This catch holds a removable wall panel against its foam seal and is worked by fingers alone, with less than 30 N. It turns a quarter between open and shut.

Its pivot is a fixed shoulder 12 mm in diameter, standing on the frame's flat face. The head above it is 18 mm across, with its underside 3.8 mm from the face. A wave washer under the head works at 0.8 mm and presses with 25 N.

From the pivot's axis, the panel's edge lies 12.5 to 15.5 mm away, depending on how the panel sits. A finger grip rises from the panel at 27 mm or more. Shut, the catch must lap the panel by at least 5 mm. Open, it must clear it entirely.

Before closing, the panel stands 1.5 mm proud of the frame's face; the catch pushes it flush. It then bears about 12 N. Material in this air space must be flame retardant. 24,000 a year.

At 24,000 a year this is an injection moulding, in PA6 V0 for its flame rating.

The washer leaves 3 mm under the head, so the plate is 3 mm thick. Its hub has a radius of 11.5 mm and clears the panel by 1 mm when open. The tongue reaches 23.5 mm from the axis, which laps the panel by 8 to 11 mm and stays short of the grip.

The panel starts 1.5 mm proud, so the tongue's flanks slope up over 1.8 mm. Turned either way, a ramp rides onto the panel and squeezes the foam. A fin 12 mm long and 13 mm high stands on the tongue, beyond the screw head, and shows which way the catch points. I estimate about 15 N at the fin, still to be tested.

The 12.4 mm bore leaves 0.4 mm of play. The part is widest at the top of the ramps, so the mould parts there without slides.

The part in CadQuery (millimetres):

```python
"""Turn button. Its sole lies on z = 0; it is widest at the top of its ramps."""

from math import radians, sqrt, tan
import cadquery as cq

FACE = 72
EDGE_R = 0.5
SLOT_PITCH = 25
SLOT_2 = (FACE + SLOT_PITCH) / 2
HUB_R, TONGUE_R, REACH, BUTTON_T = 11.5, 7.5, FACE - SLOT_2, 3  # turned along the panel's edge it clears the panel, turned toward the panel it laps it by 8 to 11
RAMP, SOLE_R, BUTTON_DRAFT = 1.8, 3.5, 2  # the tongue's ramps ride up on the panel and squeeze the foam
FIN_L, FIN_W, FIN_H = 12, 2.4, 13  # a finger turns it here with about 15 N; it points at the panel when shut
SHOULDER_D = 12
PIVOT_PLAY = 0.4
PIVOT_HEAD_D = 18


def button_outline(workplane, tip_r, inset=0):
    """The hub round the origin and the tongue along +y, with tangent flanks."""
    hub_r, tip = HUB_R - inset, REACH - inset - tip_r
    lean = (hub_r - tip_r) / tip
    (hub_x, hub_y), (tip_x, tip_y) = [(r * sqrt(1 - lean ** 2), y + r * lean) for r, y in ((hub_r, 0), (tip_r, tip))]
    return (
        workplane.moveTo(hub_x, hub_y)
        .lineTo(tip_x, tip_y)
        .threePointArc((0, tip + tip_r), (-tip_x, tip_y))
        .lineTo(-hub_x, hub_y)
        .threePointArc((0, -hub_r), (hub_x, hub_y))
        .close()
    )


sole = button_outline(cq.Workplane("XY"), SOLE_R, RAMP * tan(radians(BUTTON_DRAFT)))
ramps = button_outline(sole.workplane(offset=RAMP), TONGUE_R).loft()
plate = button_outline(cq.Workplane("XY").workplane(offset=RAMP), TONGUE_R).extrude(BUTTON_T - RAMP)
fin = (
    cq.Workplane("XY", origin=(0, (PIVOT_HEAD_D / 2 + REACH) / 2, BUTTON_T))
    .slot2D(FIN_L, FIN_W, 90)
    .extrude(FIN_H, taper=BUTTON_DRAFT)
)
button = ramps.union(plate).union(fin)

# the fin's foot and its crest
foot = cq.selectors.BoxSelector((-FIN_W, 0, BUTTON_T - 0.1), (FIN_W, REACH, BUTTON_T + 0.1), boundingbox=True)
button = button.edges(foot).add(button.edges(">Z")).fillet(EDGE_R)

result = button.cut(cq.Workplane("XY").circle((SHOULDER_D + PIVOT_PLAY) / 2).extrude(BUTTON_T))
```
